Wound on a moulded bobbin, this coil magnetises one of twelve stator teeth with 18 turns at 12.6 A continuous and 42 A in short peaks; 144,000 are needed a year. The bobbin's body is 8.7 wide and 85.35 long with 2.4 mm rounded ends, and its cheeks face each other at radii 26.8 and 40.15 from the motor's axis. On both sides the room ends at the middle of the slot, 15 degrees from the tooth's centre line, where a 0.25 mm film lies. Screw heads stand 7.9 mm in front of the 80.15 mm stack, and both ends of the winding must pass through a 2 mm board whose front is 11 mm behind it.

The slot is a wedge, so the turns go in steps: 8, 6 and 4, with the short layers against the outer cheek. Eight turns at 1.67 pitch take 13.33 mm of the 13.35 between the cheeks. A fifth turn in the third layer would run into the film.

Round copper wire of 1.6 mm carries 12.6 / 2.01 = 6.3 A/mm². Each layer lies in the grooves of the one below, which saves height and holds the turns in place. A spindle winder lays the wire directly on the bobbin.

Turns that climb over others do so only at the rear. The front end turns then stay within 7.2 mm of the stack, clear of the screw heads. Both ends leave at the rear as straight legs and stand 0.8 mm through the board, ready to solder.

CAD program (CadQuery, mm):

```python
"""Coil."""

import math
import cadquery as cq

SHEET = 0.35
SHEETS = 229
STACK_L = round(SHEET * SHEETS, 2)
TOOTH_W = 6.6
TOOTH_FROM = 25.8
TOOTH_TO = 41.2
BOBBIN_WALL = 1
BOBBIN_PLAY = 0.05
BOBBIN_END_PLAY = 0.2
SADDLE_R = 2.4
OUTER_CHEEK = (8.5, 11)
WIRE_D, ENAMEL, WIRE_PITCH, LAYERS = 1.6, 0.02, 1.67, (8, 6, 4)  # 18 turns a tooth, each layer in the grooves of the last
CROSSOVER_RISE = {8: 1.7, 9: 1.7, 10: 0.3, 11: 0.3, 12: 0.3, 13: 0.3, 14: 2, 15: 1.6, 16: 2, 17: 2}  # turns that climb over those below at the rear end
BOBBIN_W = TOOTH_W + 2 * (BOBBIN_PLAY + BOBBIN_WALL)
FIRST_TURN = (TOOTH_FROM + TOOTH_TO - BOBBIN_PLAY - WIRE_PITCH * (LAYERS[0] - 1)) / 2
BOARD_T = 2
WIRE_TIP = 0.8


def coil_legs():
    """Where each straight leg lies beside the tooth on the x axis, in the order of winding."""
    legs = []
    for layer, count in enumerate(LAYERS):
        side = (BOBBIN_W + WIRE_PITCH) / 2 + layer * WIRE_PITCH * math.cos(math.radians(30))
        places = [FIRST_TURN + WIRE_PITCH * (k - layer % 2 / 2) for k in range(LAYERS[0] - count, LAYERS[0])]
        for x in places[::-1] if layer % 2 else places:
            legs += [(x, -side), (x, side)]
    return legs


def coil_runs():
    """Each leg as x, y, and the heights at which it starts and ends."""
    front, lead = -BOBBIN_END_PLAY, STACK_L + OUTER_CHEEK[1] + BOARD_T + WIRE_TIP
    rear = [lead, *[STACK_L + BOBBIN_END_PLAY + CROSSOVER_RISE.get(turn, 0) for turn in range(1, sum(LAYERS))], lead]
    return [(x, y, front, rear[k // 2 + 1]) if k % 2 else (x, y, rear[k // 2], front) for k, (x, y) in enumerate(coil_legs())]


def bend_radius(here, there):
    """Of the end turn between two legs, which follows the saddle or the layer below."""
    return min(abs(here[1]), abs(there[1])) - BOBBIN_W / 2 + SADDLE_R


runs = coil_runs()
edges = []
for (x, y, start, end), following in zip(runs, [*runs[1:], None]):
    here = cq.Vector(x, y, end)
    edges.append(cq.Edge.makeLine(cq.Vector(x, y, start), here))
    if following:
        there, r = cq.Vector(*following[:3]), bend_radius((x, y), following)
        out, across = cq.Vector(0, 0, end - start).normalized(), (there - here).normalized()
        bend_end, bend_start = here + (out + across) * r, there + (out - across) * r
        edges.append(cq.Edge.makeTangentArc(here, out, bend_end))
        edges.append(cq.Edge.makeLine(bend_end, bend_start))
        edges.append(cq.Edge.makeTangentArc(bend_start, across, there))
path = cq.Wire.assembleEdges(edges)

coil = (
    cq.Workplane("XY", origin=runs[0][:3])
    .circle(WIRE_D / 2 + ENAMEL)
    .sweep(path, transition="transformed")
)

result = coil
```
